This conductor joins a foil inside a capacitor's wound roll to a terminal post. It carries 4 A of ripple in borate electrolyte.

Zero is the post's foot, on the post's axis; outward means away from the can's centre. A 3 mm stub on the foot is riveted through the part, with a 6 mm washer beneath; the rivet ends at -1.8 mm. The roll's end is at -7.7 mm. Its foil starts at -10.2 mm and is 50 mm wide, and the part enters the roll 2 mm outward of the axis, to be joined to it.

For riveting, the post is tipped aside, which takes at least 30 mm of free length between roll and stub. That length must then stow between them. A central peg stands 3.6 mm inward, and the can's wall is 10.6 mm outward; keep 2.5 mm from the wall.

400,000 a year.

The part must be long for riveting and short afterwards, so it is thin strip that folds. I use 1350 aluminium, which resists the electrolyte, 6 × 0.2 mm, pierced and sheared from strip with rolled edges, which do not cut the paper. Its 1.2 mm² carries 4 A at 3.3 A/mm².

A 3.2 mm eye fits over the stub. From there about 34 mm of strip runs to the roll, stored in pleats 1.4 mm apart. The lowest lies 0.9 mm above the roll's end, and the highest stays about 2 mm below the rivet. Inside bend radii are 0.5 mm, over twice the thickness, so the folds do not crack.

The pleats reach 6.6 mm outward, which leaves 3.7 mm from their corners to the can's round wall. The eye's end stops 2.5 mm inward, clear of the peg.

Inside the roll the strip runs 45 mm deep, so it lies on 42.5 mm of the foil's width and leaves ample length for the cold welds.

The part in FreeCAD (millimetres):

```python
"""Tab. From its eye under the post, through pleats that store 34 of strip, down into the roll."""

import FreeCAD as App
import Part
from FreeCAD import Vector

CAN_L = 80
FLOOR = 2
FLOOR_RIB_H = 0.8
FOIL_W = 50
MARGIN = 2.5
FLOOR_BITE = 0.5
ROLL_L = FOIL_W + 2 * MARGIN
SEAT_Z = FLOOR + FLOOR_RIB_H
ROLL_Z = SEAT_Z - FLOOR_BITE
ROLL_TOP_Z = ROLL_Z + ROLL_L
POST_H = 2.5
POST_L = 17.5
STUB_D = 3
POST_TOP_Z = CAN_L + POST_H
FOOT_Z = POST_TOP_Z - POST_L
TAB_W, TAB_T, TAB_DEPTH, TAB_BEND_R = 6, 0.2, 45, 0.5
TAB_END, TAB_LEG_X, TAB_IN_X, TAB_OUT_X = 2.5, 2, -2, 6.5  # from the post's axis
TAB_LIFT, TAB_PLEAT = 1, 1.4  # above the roll's end, and from layer to layer
EYE_D = STUB_D + 0.2


def strip_side(points, radius, offset):
    """Edges of one side of the strip, offset from its centre line with square, rounded bends."""
    dirs = [(b - a).normalize() for a, b in zip(points, points[1:])]
    normals = [Vector(0, 1, 0).cross(d) for d in dirs]
    edges = []
    start = points[0] + normals[0] * offset
    for i, corner in enumerate(points[1:-1]):
        centre = corner + (dirs[i + 1] - dirs[i]) * radius
        bend_start = corner - dirs[i] * radius + normals[i] * offset
        bend_end = corner + dirs[i + 1] * radius + normals[i + 1] * offset
        bend_mid = centre + (corner - centre).normalize() * (bend_start - centre).Length
        edges.append(Part.LineSegment(start, bend_start).toShape())
        edges.append(Part.Arc(bend_start, bend_mid, bend_end).toShape())
        start = bend_end
    edges.append(Part.LineSegment(start, points[-1] + normals[-1] * offset).toShape())
    return edges


eye_z, roll_z = -TAB_T / 2, ROLL_TOP_Z - FOOT_Z
low, mid, high = (roll_z + TAB_LIFT + n * TAB_PLEAT for n in range(3))
path = [Vector(x, -TAB_W / 2, z) for x, z in (
    (-TAB_END, eye_z), (TAB_OUT_X, eye_z), (TAB_OUT_X, high), (TAB_IN_X, high),
    (TAB_IN_X, mid), (TAB_OUT_X, mid), (TAB_OUT_X, low), (TAB_LEG_X, low),
    (TAB_LEG_X, roll_z - TAB_DEPTH))]
left = strip_side(path, TAB_BEND_R + TAB_T / 2, TAB_T / 2)
right = strip_side(path, TAB_BEND_R + TAB_T / 2, -TAB_T / 2)
first, last = [Part.makeLine(left[i].Vertexes[i].Point, right[i].Vertexes[i].Point) for i in (0, -1)]
profile = Part.Face(Part.Wire(left + [last] + right[::-1] + [first]))
tab = profile.extrude(Vector(0, TAB_W, 0))
tab = tab.cut(Part.makeCylinder(EYE_D / 2, TAB_T, Vector(0, 0, -TAB_T)))

result = tab
Part.show(result)
```
